- Needed: five a year of a socket that keeps a robot's tail post upright. The post normally hangs clear of the floor and touches only when the robot rocks back or is set down tail first.
- Post: 9 × 6 mm section, 9 mm across the robot, passing right through the socket and cemented into it. Datum: post centre.
- The socket is fixed to the flat underside of an acrylic deck. The post's tip is 39 mm below that face.
- Load: 4.9 N in any level direction at the tip.
- Room: deck openings start 14 mm to each side; the rim is 13.5 mm behind.
- The robot tips easily backward, so weight here is unwelcome.

Depth matters most here, because the post is held by the length of its socket. I use one piece of 6 mm acrylic, laser-cut and cemented to the deck.

At mid-depth the moment is 4.9 N × 36 mm = 176 N mm. Spread along the 6 mm depth of the socket, on the post's narrower 6 mm side, it peaks at about 4.9 MPa. In 2.5 mm sheet, with the stress rising as the inverse square of depth, it would pass 28 MPa.

The outline is 18 × 15 mm around a 9.3 × 6.3 mm mortise, which leaves an even wall of 4.35 mm on all four sides. That keeps it to under 2 g and clear of the openings and the rim. At the deck, 4.9 N × 39 mm on an 18 × 15 mm footprint pulls the cement at about 0.3 MPa. The pad is symmetrical, so it fits either way round.

CAD program (build123d, mm):

```python
"""Rear pad."""

from build123d import *

TAB_PLAY = 0.3
POST_W = 9
POST_T = 6
REAR_PAD_W, REAR_PAD_L, REAR_PAD_T = 18, 15, 6
width = REAR_PAD_W
length = REAR_PAD_L
middle = 0
thickness = REAR_PAD_T

with BuildPart() as pad:
    with BuildSketch():
        with Locations((0, middle)):
            Rectangle(width, length)
        Rectangle(POST_W + TAB_PLAY, POST_T + TAB_PLAY, mode=Mode.SUBTRACT)
    extrude(amount=thickness)

result = pad.part
```
